A pipette's lower end unscrews by hand for the autoclave, 121 °C for 20 minutes. This part joins it to the handle. Millimetres, down from the handle's seat.

Handle: female M12 x 1, 7 deep, then a 12.5 bore to 11.5.

Shaft: male M12 x 1, 6.5 long, its end at 33, pushing up with 50 N.

Bush: 9 flange, 6.3 nose upward, pressed up to 27.5 by 7.8 N.

Magnet: 6 across, enters from above and holds an iron disc, 7.2 x 2, whose top moves between 1.5 and 24. When the unit is drawn off, the disc must be caught at 1.5, against 10 N.

Ejector sleeve: slides outside, bore 20.6, and turns this part by eight ribs, 1.3 wide, reaching in to 18.1 across. Its spring, 15.6 inside, stands at 37.5. Its cap, bore 13.2, rests at 16.5 and must be caught within 15 of travel.

10,000 a year.

Everything here is round and on one axis, so it becomes one tube with a thread at each end. Medical polypropylene stands the autoclave and can be moulded with both threads, which unscrew from the tool.

The upper end has an M12 x 1 thread. The neck below it, about 12.3 mm, fits the handle's 12.5 mm bore, which steadies the unit. At 50 N the weakest section, the core of the upper thread, sees 50 / 47 = 1.1 MPa.

A lip at the top has a 6.5 mm bore: the 6 mm magnet passes, but the 7.2 mm disc doesn't, so drawing the unit off parts them. An inner shoulder at 27.5 mm seats the bush.

At 30 mm the outside steps up to 14.8 mm. The sleeve's cap lands there after 13.5 mm.

The flange at the foot is 20 mm across. Eight notches, 1.7 mm wide, take the sleeve's ribs, so a hand on the sleeve unscrews the whole unit. The flange also seats the spring, centred by the 15 mm body.

CAD program (CadQuery, mm):

```python
"""Piston housing.

The heights below count up from the end of the pipette's tip. In the finished solid z = 0 is the
flange's foot, z points up, and the handle's seat is at z = 39.5.
"""

import cadquery as cq

SHAFT_TOP = 136
HOUSING_Z, HOUSING_FLANGE, BUSH_SEAT, HOUSING_TOP = 129.5, 2, 141.5, 169
THREAD = 12
THREAD_L = 7
BUSH_STEP = 1.5
KEY_RIBS = 8
STEP_Z = 139
IRON_T = 2
STROKE, BLOW_OUT, OVERRUN = 17, 5, 0.5
IRON_Z = BUSH_SEAT + BUSH_STEP + BLOW_OUT
MAGNET_Z = IRON_Z + IRON_T


def turned(origin, points):
    """A round body from (radius, height) corners, whose height origin becomes z = 0."""
    return (
        cq.Workplane("XZ")
        .polyline([(r, z - origin) for r, z in points])
        .close()
        .revolve(360, (0, 0, 0), (0, 1, 0))
    )


r, flange, lip, run_out = THREAD / 2, HOUSING_Z + HOUSING_FLANGE, MAGNET_Z + STROKE + OVERRUN, HOUSING_TOP - THREAD_L
housing = turned(HOUSING_Z, [(r, HOUSING_Z), (10, HOUSING_Z), (10, flange), (7.5, flange), (7.4, STEP_Z), (r + 0.35, STEP_Z), (r + 0.1, run_out - 0.5), (r, run_out), (r, HOUSING_TOP - 0.4),
                             (r - 0.4, HOUSING_TOP), (4, HOUSING_TOP), (3.27, HOUSING_TOP - 0.8), (3.25, lip), (3.75, lip), (4, BUSH_SEAT), (4.6, BUSH_SEAT), (4.7, SHAFT_TOP), (r, SHAFT_TOP)])
key_slots = (
    cq.Workplane("XY")
    .polarArray(10, 180 / KEY_RIBS, 360, KEY_RIBS)
    .rect(2.4, 1.7)
    .extrude(HOUSING_FLANGE, both=True)
)

result = housing.cut(key_slots)
```
